- Job: hold one motor of a quadcopter out from its two centre plates. Pupils crash it and replace it.
- Datum: x outward from the craft's centre, z up from the lower plate's top face.
- Plates: 17.5 mm apart. M2.5 screws enter from above and below at x 62.3, y ±15, and from above at x 33.5, y 0. The lower plate has 1.9 mm locating holes at x 59.3, y ±12.6. The upper plate ends at x 66.5, with a key 6 mm wide to x 69.5.
- Motor: seat centred at x 240, z 33, leaning 8 degrees inward. Four M3 screws from below, on a cross of 16 and 19 mm. Three leads leave the motor's underside on the inboard side.
- Speed controller, 55 x 23.5 x 8 mm, tied underneath; its leads run inward between the plates.
- Load: 7.7 N thrust and 0.14 N m torque; far more in a crash.
- Quantity: 8,000 a year, as light as possible.

At 8,000 a year one mould can form the pad, posts and pegs together. I choose PA6-GF30, moulded round a 4 mm carbon rod. The rod runs 139 mm along the spine and nearly doubles its stiffness. If it took full thrust alone at x 100, it would see 7.7 N x 140 mm / 6.28 mm³ = 172 MPa.

The spine is 8.6 mm wide and 7.4 mm deep, with a truss of thin ribs out to the edges. The windows save weight and let cable ties through. Small pins at x 102 and 178 hold the rod in the mould from above and below.

At the root, two posts fill the gap between the plates and take threaded inserts at both ends. An arch between them passes the controller's leads. Pegs of 1.6 mm locate the arm. The 4 mm motor pad has slotted screw holes and four windows; the inboard one passes the motor leads.

The model, in build123d:

```python
"""Arm. Glass-filled nylon truss, moulded over its carbon rod."""

from functools import cache
from math import cos, hypot, radians, sin, sqrt, tan
from build123d import *

DRAFT = 1
UP = (Align.CENTER, Align.CENTER, Align.MIN)
DOWN = (Align.CENTER, Align.CENTER, Align.MAX)
SIDES = (1, -1)
M3_HOLE = 3.3
INSERT_HOLE = 3.4  # 0.1 under the insert's body, 0.4 under its knurl
PLATE_T = 1.6
ROOT_H = 17.5
POST_X, POST_Y, APEX_X = 62.3, 15, 33.5  # an arm's three screws, along and across it
PEG_X = 59.3
PEG_Y = 12.6
PEG_D = 1.6
PEG_H = 1.3
UPPER_EDGE = 66.5
KEY_W = 6
KEY_L = 3
PAD_X, PAD_Z, PAD_R, PAD_T, PAD_TILT, PAD_EDGE_R = 240, 33, 21.5, 4, 8, 1
RISE, RISE_X, ARM_DEPTH, ARM_HALF, ROOT_HALF, WAIST_X = 6, 82, 7.4, 13.2, 19, 125
SPINE_HALF, ROOF_DROP, SPINE_END, PAD_START, FLARE_R, FLANK_R = 4.3, 3.4, 215, 223, 22, 300
CHORD_W, RIB_W, WINDOW_R = 2.4, 1.5, 0.7
YOKE_TIP, YOKE_TIP_HALF, YOKE_T, YOKE_BAR = 29.5, 4, 4.5, 3.6
FOOT_X, KNEE, SKIRT_END, ARCH_HALF, ARCH_H = (58, 66), ((70.5, 5.6), (78, 9.3)), 104, 11.3, 14.5
ROOT_BAYS = (68, 76, 85, 93, 101, 110, 120)
BAY_X, BAY_PITCH, BAYS, BAY_BASE, GUSSET_BASE = 130, 20, 5, 15, 10
PAD_WINDOW_R, PAD_SPOKE, PAD_BORE = (9.5, 17.3), 8.5, 8
MOTOR_HOLES = [(8, 45), (9.5, 135), (8, 225), (9.5, 315)]  # radius, angle: the 16 x 19 cross of 22xx motors
POST_HOLE_DEPTH = 7.5
ROD_D, ROD_X, ROD_L, ROD_PINS, ROD_PIN_D = 4, 69, 139, (102, 178), 1.5  # carbon rod in the spine, from the root's cross wall to the neck
NECK_POCKET_X, NECK_POCKET_W, NECK_ROOF = (210, 220.5), 5.6, 2.5


def polar(r, angle, across=0):
    """The point r along and `across` to the left of a ray at that angle."""
    c, s = cos(radians(angle)), sin(radians(angle))
    return r * c - across * s, r * s + across * c


def outline(points, radius=0, on=Plane.XY):
    """A closed polygon with rounded corners, facing the way of its plane."""
    area = sum(a[0] * b[1] - a[1] * b[0] for a, b in zip(points, [*points[1:], points[0]]))
    with BuildSketch(on) as shape:
        Polygon(*(points if area > 0 else points[::-1]), align=None)
        if radius:
            fillet(shape.vertices(), radius)
    return shape.sketch


def section(points):
    """A half section of (radius, z) points, to revolve about z."""
    return outline(points, on=Plane.XZ)


def rounded(width, height, radius, on=Plane.XY, at=(0, 0)):
    with BuildSketch(on) as shape:
        with Locations(at):
            RectangleRounded(width, height, radius)
    return shape.sketch


def level(z):
    return Plane.XY.offset(z)


def tube(outside, inside, length, z=0):
    with BuildPart(level(z)) as part:
        Cylinder(outside / 2, length, align=UP)
        if inside:
            Cylinder(inside / 2, length, align=UP, mode=Mode.SUBTRACT)
    return part.part


PAD_SEAT = Pos(PAD_X, 0, PAD_Z) * Rot(0, -PAD_TILT, 0)


def spine_z(x):
    return ROOT_H + PLATE_T + (x - RISE_X) * tan(radians(RISE))


def belly_z(x):
    return spine_z(x) - ARM_DEPTH


def pad_z(x):
    return PAD_Z + (x - PAD_X) * tan(radians(PAD_TILT))


def on_belly(x):
    """A place on the arm's underside, with x along the slope."""
    return Pos(x, 0, belly_z(x)) * Rot(0, -RISE, 0)


ROD_SEAT = on_belly(ROD_X) * Pos(0, 0, ARM_DEPTH / 2) * Rot(0, 90, 0)


def arm_half_width(x):
    """The flank sweeps in from the root in one arc."""
    return ARM_HALF + FLANK_R - sqrt(FLANK_R ** 2 - max(WAIST_X - x, 0) ** 2)


def arm_plan():
    with BuildSketch(level(-0.5)) as shape:
        add(outline([(YOKE_TIP, -YOKE_TIP_HALF), (FOOT_X[0] + 1.5, -ROOT_HALF), (WAIST_X, -ROOT_HALF), (WAIST_X, -ARM_HALF), (PAD_X, -ARM_HALF),
                     (PAD_X, ARM_HALF), (WAIST_X, ARM_HALF), (WAIST_X, ROOT_HALF), (FOOT_X[0] + 1.5, ROOT_HALF), (YOKE_TIP, YOKE_TIP_HALF)]))
        with Locations(*[(WAIST_X, s * (ARM_HALF + FLANK_R)) for s in SIDES]):
            Circle(FLANK_R, mode=Mode.SUBTRACT)
        with Locations((PAD_X, 0)):
            Circle(PAD_R)
        fillet([v for v in shape.vertices() if v.X > SPINE_END and abs(abs(v.Y) - ARM_HALF) < 0.01], FLARE_R)
    return shape.sketch


def roof(x, ridge, drop):
    """The arm's top across x: a flat spine between two sloping flanks."""
    wide = PAD_R + 3
    eave = ridge - drop * (wide - SPINE_HALF) / (ARM_HALF - SPINE_HALF)
    return Face(Wire.make_polygon([(x, y, z) for y, z in [(-wide, -1), (wide, -1), (wide, eave), (SPINE_HALF, ridge), (-SPINE_HALF, ridge), (-wide, eave)]]))


def shrunk(triangle, by):
    """A triangle with each side moved in."""
    sides = [hypot(b[0] - c[0], b[1] - c[1]) for b, c in zip(triangle[1:] + triangle[:1], triangle[2:] + triangle[:2])]
    cx, cy = (sum(s * p[i] for s, p in zip(sides, triangle)) / sum(sides) for i in (0, 1))
    (ax, ay), (bx, by_), (px, py) = triangle
    keep = 1 - by * sum(sides) / abs((bx - ax) * (py - ay) - (px - ax) * (by_ - ay))
    return [(cx + keep * (x - cx), cy + keep * (y - cy)) for x, y in triangle]


def truss_windows():
    """The triangles on one side of the spine."""
    spine = [(x, SPINE_HALF - RIB_W / 2) for x in ROOT_BAYS]
    chord = [(x, arm_half_width(x) - CHORD_W - 0.2 + RIB_W / 2) for x in ROOT_BAYS]
    root = [[spine[0], chord[0], spine[1]], [chord[0], chord[1], spine[1]], [spine[1], chord[1], chord[2]], [spine[1], chord[2], spine[3]],
            [chord[2], chord[4], spine[3]], [spine[3], chord[4], spine[5]], [chord[4], chord[5], spine[5]], [chord[5], chord[6], spine[5]]]
    edge = ARM_HALF - CHORD_W
    bays = [BAY_X + k * BAY_PITCH for k in range(BAYS)]
    return [*[shrunk(t, RIB_W / 2) for t in root],
            *[[(x - BAY_BASE / 2, edge), (x + BAY_BASE / 2, edge), (x, SPINE_HALF - 0.3)] for x in bays],
            *[[(x - BAY_PITCH / 2 - GUSSET_BASE / 2, SPINE_HALF), (x - BAY_PITCH / 2 + GUSSET_BASE / 2, SPINE_HALF), (x - BAY_PITCH / 2, edge - 0.4)] for x in bays]]


def pad_openings():
    with BuildSketch(level(PAD_Z - 2 * PAD_T)) as shape:
        with Locations((PAD_X + 0.3, 0)):
            Circle(PAD_WINDOW_R[1])
            Circle(PAD_WINDOW_R[0], mode=Mode.SUBTRACT)
            for a in (45, -45):
                Rectangle(2 * PAD_R, PAD_SPOKE, rotation=a, mode=Mode.SUBTRACT)
        fillet(shape.vertices(), 1.5)
        with Locations((PAD_X + 0.3, 0)):
            Circle(PAD_BORE / 2)
        with Locations(*[tuple((PAD_SEAT * Pos(*polar(r, a), -PAD_T / 2)).position)[:2] for r, a in MOTOR_HOLES]):
            SlotOverall(M3_HOLE + 0.5, M3_HOLE - 0.1)
    return shape.sketch


def arm_pegs():
    r = PEG_D / 2
    with BuildPart() as peg:
        revolve(section([(0, 0), (r, 0), (r - 0.02, 0.4 - PEG_H), (r - 0.3, -PEG_H), (0, -PEG_H)]))
    return [Pos(PEG_X, s * PEG_Y) * peg.part for s in SIDES]


@cache
def arm_top():
    """The arm as seen from above, run down to the lower plate."""
    with BuildPart() as part:
        loft([roof(YOKE_TIP - 1, spine_z(RISE_X), 0), roof(RISE_X, spine_z(RISE_X), 0), roof(WAIST_X, spine_z(WAIST_X), ROOF_DROP),
              roof(SPINE_END, spine_z(SPINE_END), ROOF_DROP), roof(PAD_START, pad_z(PAD_START), 0)], ruled=True)
        extrude(arm_plan(), PAD_Z + 8, taper=DRAFT, mode=Mode.INTERSECT)
        with BuildPart() as motor_pad:
            extrude(arm_plan(), PAD_Z + 8, taper=DRAFT)
            split(bisect_by=Plane(PAD_SEAT), keep=Keep.BOTTOM)
            fillet(motor_pad.edges().sort_by(Axis.Z)[-1], PAD_EDGE_R)
            split(bisect_by=Plane.YZ.offset(PAD_START))
        # rebate for the upper plate and its key
        ledge, key = UPPER_EDGE + 0.35, KEY_W / 2 + 0.3
        extrude(outline([(0, -PAD_R), (ledge, -PAD_R), (ledge, PAD_R), (0, PAD_R)], on=level(ROOT_H)), 5, taper=-DRAFT, mode=Mode.SUBTRACT)
        extrude(rounded(2 * KEY_L, 2 * key, 1, level(ROOT_H), (ledge, 0)), 5, taper=-DRAFT, mode=Mode.SUBTRACT)
        eye = [(FOOT_X[0] + 1.3, ARCH_HALF - 1.2), (FOOT_X[0] - 4.5, ARCH_HALF - 1.2), (APEX_X + YOKE_BAR, 1.9)]
        extrude(outline([*eye, *[(x, -y) for x, y in eye[::-1]]], 1, level(-1)), ROOT_H + 2, taper=-DRAFT / 2, mode=Mode.SUBTRACT)
        with BuildPart(mode=Mode.SUBTRACT):
            for window in truss_windows():
                extrude(outline(window, WINDOW_R, level(belly_z(window[0][0]) - 3)), 2 * ARM_DEPTH + 2, taper=-DRAFT)
            mirror(about=Plane.XZ)
        extrude(pad_openings(), 4 * PAD_T, taper=-DRAFT, mode=Mode.SUBTRACT)
        with Locations(*[(POST_X, s * POST_Y, ROOT_H) for s in SIDES], (APEX_X, 0, ROOT_H)):
            Cylinder(INSERT_HOLE / 2, POST_HOLE_DEPTH, align=DOWN, mode=Mode.SUBTRACT)
        with Locations(*[(x, 0, belly_z(x) + ARM_DEPTH / 2) for x in ROD_PINS]):
            Cylinder(ROD_PIN_D / 2, ARM_DEPTH, align=UP, mode=Mode.SUBTRACT)
        add(arm_pegs())
    return part.part


@cache
def arm_underside(margin=10):
    """All that lies under the arm: its belly line, the room between its skirts, the arch for the leads, the cored neck."""
    start, end, wide = YOKE_TIP - margin, PAD_X + PAD_R + margin, PAD_R + margin
    neck, pad_drop = PAD_X - PAD_R, PAD_T / cos(radians(PAD_TILT))
    with BuildPart() as part:
        with BuildSketch(Plane.XZ):
            with BuildLine():
                Polyline((start, -margin), (start, ROOT_H - YOKE_T), (FOOT_X[0] - 2.5, ROOT_H - YOKE_T), (FOOT_X[0], 0), (FOOT_X[1], 0))
                ThreePointArc((FOOT_X[1], 0), *KNEE)
                Polyline(KNEE[1], (SKIRT_END, belly_z(SKIRT_END)), (SPINE_END, belly_z(SPINE_END)), (neck, pad_z(neck) - pad_drop),
                         (end, pad_z(end) - pad_drop), (end, -margin), (start, -margin))
            make_face()
        extrude(amount=wide, both=True)
        skirt = [(x, arm_half_width(x) - CHORD_W + 0.5) for x in (FOOT_X[1] + 1, *ROOT_BAYS[1:4], SKIRT_END)]
        room = [(FOOT_X[0] - 4, ARCH_HALF), (FOOT_X[1] + 1, ARCH_HALF), *skirt]
        with BuildPart():
            extrude(outline([*room, *[(x, -y) for x, y in room[::-1]]], on=level(-0.5)), ROOT_H, taper=DRAFT)
            split(bisect_by=Plane(on_belly(SKIRT_END)), keep=Keep.BOTTOM)
        extrude(rounded(FOOT_X[1] - FOOT_X[0] + 5, 2 * ARCH_HALF - 1, 1, at=(sum(FOOT_X) / 2 - 2.5, 0)), ARCH_H, taper=DRAFT)
        pocket = rounded(NECK_POCKET_X[1] - NECK_POCKET_X[0], NECK_POCKET_W, 1.5, level(belly_z(NECK_POCKET_X[0]) - 1), (sum(NECK_POCKET_X) / 2, 0))
        extrude(pocket, ARM_DEPTH - NECK_ROOF + 0.4, taper=DRAFT)
        with Locations(*[(POST_X, s * POST_Y, 0) for s in SIDES]):
            Cylinder(INSERT_HOLE / 2, POST_HOLE_DEPTH, align=UP)
        with Locations(*[(x, 0, belly_z(x) + ARM_DEPTH / 2) for x in ROD_PINS]):
            Cylinder(ROD_PIN_D / 2, ARM_DEPTH, align=DOWN)
        add(arm_pegs(), mode=Mode.SUBTRACT)
    return part.part


def make_arm_rod():
    return tube(ROD_D, 0, ROD_L)


with BuildPart() as part:
    add(arm_top())
    add(arm_underside(), mode=Mode.SUBTRACT)
    add(ROD_SEAT * make_arm_rod(), mode=Mode.SUBTRACT)

result = part.part
```
